The rear half of a toy's two-handed remote control closes it and holds its batteries. Datum is the seam, with x from the centre line, y from the lower edge and depth behind the seam. The front half is 100 wide and 80 mm long there. Its four 3.6 mm screw bosses end 2 mm deep at (±35.5, 31) and (±39.4, 69.4), for 1.7 × 6 screws. A circuit board's rear face, 1.2 mm deep, needs support under the thumb controls at (±33, 54.5). Two AAA cells lie along x, 11.8 mm apart about y = 17.6, axes 7.6 mm deep. Their four contact plates, 9 mm wide and 0.3 mm thick, stand against end walls 53.2 mm apart and reach wires inside. On the two at the plus ends, a hem 4 mm wide reaches 1.8 mm from the wall to meet the cell's pip. A reversed cell must not connect. A 1.5 mm door closes the bay with captive screws at x = ±30.6. An oval lamp dome, 22.8 × 14 mm, leaves the top edge on the seam. It will be dropped. 200,000 a year.

One ABS moulding can be tub, battery bay and board support at once, which suits a cheap handset that gets dropped. Its outer walls are 1.4 mm.

The cells set the depth. A 10.5 mm cell on its axis reaches from 2.35 to 12.85 mm, so the bay's floor lies at 2.2 and the door's inner face at 13.5; with the door the back is 15 mm deep. The bay is 23.2 mm wide for cells that span 22.3.

Ribs at the bay's ends form grooves for the contact plates. At each plus end they leave a 4.6 mm gap: a cell's pip passes, but the flat end of a reversed cell stops 0.5 mm short of the hem, as long as the plate stands against its wall. A pip stands out 0.8 mm or more, so it still reaches the hem. In a plain groove, 1 mm wide, the 0.3 mm plate could shift 0.7 mm, and its hem could come 0.2 mm proud of the ribs and touch a reversed cell. So the ribs on both sides of each plus gap have a ridge down their backs, next to the gap, 1 mm wide and 0.6 mm high. It leaves the plate 0.1 mm of play at the bay's floor and, with the draft, 0.3 mm at the ribs' ends; the hem stays at least 0.2 mm behind the ribs' fronts. Small ramps on the long walls hold the cells while the door is off, and windows in the floor let the mould form them without slides.

Screw wells rise to meet the front's bosses, which drop into shallow rings. Four 3 mm posts prop the board, two of them under the thumbs. Half an oval notch and collar surround the lamp dome.

The part in FreeCAD (millimetres):

```python
"""Handset back."""

import math
import FreeCAD as App
import Part
from FreeCAD import Vector

WALL = 1.0
DRAFT, SHUT_OFF = 0.6, 3         # ribs, posts and bores; faces where steel shuts on steel
SIDES = (-1, 1)                  # left, right
PILOT_D = 1.35
CLEAR_D = 2.0
BOSS_D = 3.6
WELL_D = 3.8
CASE_T, BACK_Z = 1.4, -15
HANDSET = ((21, 0), (26.5, 1.8), (33, 0.8), (41, 13.5), (47, 29.5), (50, 48), (48.6, 64), (43.4, 75), (34.4, 79.6), (32, 73.8), (25.5, 69.6), (19.6, 77), (12.6, 80))
FLANK = (2, 8)
THUMB_X = 33
THUMB_Y = 54.5
KEY_Y = 36
SLIDER_Y = 60.5
DOME_Y = 77.2
DOME_HALF_W = 11.4
DOME_HALF_H = 7
TAB_Y = (77.6, 82)
COLLAR, COLLAR_H = ((14, 79.2), (13.6, 80.6), (6.3, 81.8)), 10.2   # half of the collar round the dome
CASE_SCREWS = ((-35.5, 31), (35.5, 31), (-39.4, 69.4), (39.4, 69.4))
CASE_JOINT_Z = -2
HAND_BOARD_T = 1.2
BAY_HALF_L = 26.6
BAY_Y = 17.6
BAY_FLOOR = -2.2
AAA_PITCH = 11.8
BAY_HALF_W, BAY_FLOOR_T, DOOR_T, DOOR_SCREW_X = 11.6, 1.2, 1.5, 30.6
DOOR_SCREW_L = 9
DOOR_NECK_L = 5
LIP_W, LIP_Z = 1.05, -10
RIB_X, PIP_GATE, SPRING_GATE, SIGN_L, SIGN_DEPTH = (24.3, 25.6), 4.6, 6.6, 5, 0.3   # the ribs at the bay's ends, their gaps, and the polarity signs
RIDGE_W, RIDGE_H = 1, 0.6        # on the ribs' backs, beside each plus gap
CONTACT_W = 9
CONTACT_H = 8.8
TAG_W = 3
PRONG_W = 0.6
PRONG_SLIT = 0.6


def pad(x0, x1, y0, y1, z, height, taper=0, r=0):
    """A block on a rectangle at height z; a negative height goes down, and a taper narrows the far end."""
    x0, x1 = sorted((x0, x1))
    y0, y1 = sorted((y0, y1))
    z0, z1 = sorted((z, z + height))
    if taper:
        by = abs(height) * math.tan(math.radians(taper))
        low, high = (0, by) if height > 0 else (by, 0)
        # a wedge tapers along y, so it is made lying down and then stood up
        block = Part.makeWedge(x0 + low, z0, -y1 + low, -y1 + high, x0 + high,
                               x1 - low, z1, -y0 - low, -y0 - high, x1 - high)
        block.rotate(Vector(0, 0, 0), Vector(1, 0, 0), 90)
        return block
    block = Part.makeBox(x1 - x0, y1 - y0, z1 - z0, Vector(x0, y0, z0))
    if r:
        block = block.makeFillet(r, [e for e in block.Edges if e.BoundBox.ZLength > (z1 - z0) / 2])
    return block


def discs(spots, d, z, height, taper=0):
    """Round posts or bores from height z; a negative height goes down."""
    r, length = d / 2, abs(height)
    way = Vector(0, 0, 1 if height > 0 else -1)
    if taper:
        far = r - length * math.tan(math.radians(taper))
        return [Part.makeCone(r, far, length, Vector(x, y, z), way) for x, y in spots]
    return [Part.makeCylinder(r, length, Vector(x, y, z), way) for x, y in spots]


def outline(points, z):
    """A closed polygon at height z."""
    return Part.makePolygon([Vector(x, y, z) for x, y in [*points, points[0]]])


def pilots(spots, z, depth):
    """Drafted holes for tapping screws, from their mouths at z; a negative depth goes down."""
    return discs(spots, PILOT_D + abs(depth) * math.tan(math.radians(DRAFT)), z, depth, DRAFT)


def both_sides(half):
    return [*half, *[(-x, y) for x, y in half[::-1]]]


def moved_in(points, by):
    """The corners of an anticlockwise outline, moved inward."""
    moved = []
    for a, b, c in zip([points[-1], *points], points, [*points[1:], points[0]]):
        u = Vector(b[0] - a[0], b[1] - a[1], 0)
        v = Vector(c[0] - b[0], c[1] - b[1], 0)
        u.normalize()
        v.normalize()
        k = by / (1 + u.dot(v))
        moved.append((b[0] - (u.y + v.y) * k, b[1] + (u.x + v.x) * k))
    return moved


def handset_plan(z, inset):
    half = moved_in(both_sides(HANDSET), inset)[:len(HANDSET)]
    sides = []
    for s in SIDES:
        points = [Vector(s * x, y, z) for x, y in half]
        lines = [Part.LineSegment(a, b) for a, b in zip(points, points[1:])]
        flank = Part.BSplineCurve()
        flank.interpolate(points[FLANK[0]:FLANK[1] + 1])
        sides.append([*lines[:FLANK[0]], flank, *lines[FLANK[1]:]])
    left, right = sides
    bottom, top = [Part.LineSegment(Vector(-x, y, z), Vector(x, y, z)) for x, y in (half[0], half[-1])]
    return Part.Wire([c.toShape() for c in [bottom, *right, top, *left[::-1]]])


THUMBS = [(s * THUMB_X, THUMB_Y) for s in SIDES]


def dome_notch():
    """The oval opening in the top edge, half in the front and half in the back."""
    oval = Part.Ellipse(Vector(0, 0, 0), DOME_HALF_W + 0.1, DOME_HALF_H + 0.1)
    face = Part.Face(Part.Wire([oval.toShape()]))
    face.rotate(Vector(0, 0, 0), Vector(1, 0, 0), 90)
    face.translate(Vector(0, DOME_Y, 0))
    return face.extrude(Vector(0, TAB_Y[1] + 1 - DOME_Y, 0))


def dome_collar():
    """The half of the collar round the dome that belongs to the back."""
    points = both_sides(COLLAR)
    far = moved_in(points, COLLAR_H * math.tan(math.radians(2)))
    return Part.makeLoft([outline(points, 0), outline(far, -COLLAR_H)], True, True)


AAA_Y = [BAY_Y + s * AAA_PITCH / 2 for s in SIDES]
PLUS_SIDES = (1, -1)             # the end of each cell's place at which its plus lies
DOOR_SCREWS = [(s * DOOR_SCREW_X, BAY_Y) for s in SIDES]
DOOR_NOTCH_Y = BAY_Y + BAY_HALF_W + 2.6


def door_plate(z, grow):
    """The door's shape, DOOR_T thick, with ears for its screws."""
    half_l, half_w = BAY_HALF_L + 0.9 + grow, BAY_HALF_W + 0.9 + grow
    plate = pad(-half_l, half_l, BAY_Y - half_w, BAY_Y + half_w, z, DOOR_T, r=1.5 + grow)
    x, r = DOOR_SCREW_X, 2.8 + grow
    a, b = Vector(-x, BAY_Y - r, z), Vector(x, BAY_Y - r, z)
    c, d = Vector(x, BAY_Y + r, z), Vector(-x, BAY_Y + r, z)
    slot = Part.Wire([
        Part.LineSegment(a, b).toShape(),
        Part.Arc(b, Vector(x + r, BAY_Y, z), c).toShape(),
        Part.LineSegment(c, d).toShape(),
        Part.Arc(d, Vector(-x - r, BAY_Y, z), a).toShape(),
    ])
    ears = Part.Face(slot).extrude(Vector(0, 0, DOOR_T))
    return plate.fuse(ears).removeSplitter()


def cell_lips():
    """Ramps on the bay's long walls that the cells snap behind."""
    wall, tip = BAY_HALF_W + 0.5, BAY_HALF_W - LIP_W
    lips = []
    for s in SIDES:
        ramp = [(wall, LIP_Z), (tip, LIP_Z), (tip + 0.05, LIP_Z - 0.8), (wall, LIP_Z - 3.2)]
        wire = Part.makePolygon([Vector(-2, BAY_Y + s * y, z) for y, z in [*ramp, ramp[0]]])
        lips.append(Part.Face(wire).extrude(Vector(4, 0, 0)))
    return lips


def lip_windows():
    """They let the mould form the lips."""
    return [pad(-2, 2, BAY_Y + s * (BAY_HALF_W - LIP_W), BAY_Y + s * (BAY_HALF_W + 2), LIP_Z, -LIP_Z, -SHUT_OFF) for s in SIDES]


def handset_back_hollows():
    """What is cored out of the back from behind: battery bay, door recess, screw wells."""
    bay = pad(-BAY_HALF_L, BAY_HALF_L, BAY_Y - BAY_HALF_W, BAY_Y + BAY_HALF_W, BAY_FLOOR, BACK_Z + DOOR_T - BAY_FLOOR, -DRAFT)
    ribs, signs = [], []
    for s in SIDES:                                                 # ribs make the grooves for the contacts; at a plus end only a cell's pip passes between them
        gaps = [y + way * (PIP_GATE if s == plus else SPRING_GATE) / 2 for y, plus in zip(AAA_Y, PLUS_SIDES) for way in SIDES]
        ends = [BAY_Y - BAY_HALF_W - 1, *gaps, BAY_Y + BAY_HALF_W + 1]
        for y0, y1 in zip(ends[::2], ends[1::2]):
            ribs.append(pad(s * RIB_X[0], s * RIB_X[1], y0, y1, BAY_FLOOR, -CONTACT_H, DRAFT))
        for y, plus in zip(AAA_Y, PLUS_SIDES):                      # plus and minus, sunk in the floor
            for w, h in ((SIGN_L, WALL), (WALL, SIGN_L))[:1 + (s == plus)]:
                signs.append(pad(s * 15 - w / 2, s * 15 + w / 2, y - h / 2, y + h / 2, BAY_FLOOR, SIGN_DEPTH))
    for y, plus in zip(AAA_Y, PLUS_SIDES):                          # ridges keep each plus plate at its wall, and so its hem behind the ribs' fronts
        for way in SIDES:
            edge = y + way * PIP_GATE / 2
            ribs.append(pad(plus * (RIB_X[1] - 0.5), plus * (RIB_X[1] + RIDGE_H), edge, edge + way * RIDGE_W, BAY_FLOOR, -CONTACT_H, DRAFT))
    ribs.append(pad(-BAY_HALF_L - 1, BAY_HALF_L + 1, BAY_Y - 0.6, BAY_Y + 0.6, BAY_FLOOR, -7, DRAFT))
    bay = bay.cut([*ribs, *cell_lips()])
    return bay.fuse([
        *signs,
        door_plate(BACK_Z, 0.2),
        pad(-5, 5, BAY_Y, DOOR_NOTCH_Y, BACK_Z, DOOR_T, r=1),       # a notch for a fingernail
        *discs(DOOR_SCREWS, CLEAR_D, BACK_Z + DOOR_T, DOOR_NECK_L - DOOR_T - 0.2, DRAFT),      # the thread backs out into this room
        *pilots(DOOR_SCREWS, BACK_Z + DOOR_NECK_L - 0.2, DOOR_SCREW_L - DOOR_NECK_L + 1),
        *discs(CASE_SCREWS, WELL_D, CASE_JOINT_Z - 1.2, BACK_Z - CASE_JOINT_Z + 1.2, -DRAFT),
    ]).removeSplitter()


def handset_tub(inset):
    levels = ((0, 0), (BACK_Z + 3.2 + 0.3 * inset, 0.16), (BACK_Z + 1.2 + 0.7 * inset, 0.6), (BACK_Z + inset, 1.7))
    return Part.makeLoft([handset_plan(z, more + inset) for z, more in levels], True, True)


floor, t = BACK_Z + CASE_T, 1.3
back = handset_tub(0).fuse(dome_collar()).removeSplitter()
back = back.cut(handset_tub(CASE_T))
back = back.fuse([
    door_plate(floor, 1.2),
    pad(-6, 6, BAY_Y, DOOR_NOTCH_Y + 1, floor, DOOR_T, r=2),
    pad(-BAY_HALF_L - t, BAY_HALF_L + t, BAY_Y - BAY_HALF_W - t, BAY_Y + BAY_HALF_W + t, floor, BAY_FLOOR + BAY_FLOOR_T - floor, DRAFT),
    *discs(DOOR_SCREWS, BOSS_D + 0.5, floor, DOOR_SCREW_L + 0.6, DRAFT),
    *discs(CASE_SCREWS, WELL_D + 2.6, floor - 0.5, CASE_JOINT_Z + 0.8 - floor + 0.5, DRAFT),
    *discs([*THUMBS, (0, KEY_Y + 2), (0, SLIDER_Y + 9)], 3, floor, -HAND_BOARD_T - floor, DRAFT),     # they prop the board
]).removeSplitter()
back = back.cut(handset_back_hollows())
back = back.cut(lip_windows())
back = back.cut(discs(CASE_SCREWS, BOSS_D + 0.4, CASE_JOINT_Z, 1))
back = back.cut(discs(CASE_SCREWS, CLEAR_D, CASE_JOINT_Z, -1.2))
prong = (CONTACT_W / 2 - PRONG_W - PRONG_SLIT, CONTACT_W / 2 + 0.1)
slots = []
for s in SIDES:                                                     # slots for the contacts' tags and prongs
    for y in AAA_Y:
        for y0, y1 in ((-TAG_W / 2 - 0.1, TAG_W / 2 + 0.1), prong, (-prong[1], -prong[0])):
            slots.append(pad(s * RIB_X[1], s * BAY_HALF_L, y + y0, y + y1, BAY_FLOOR, BAY_FLOOR_T))
back = back.cut(slots)
back = back.cut(dome_notch())

result = back.removeSplitter()
Part.show(result)
```
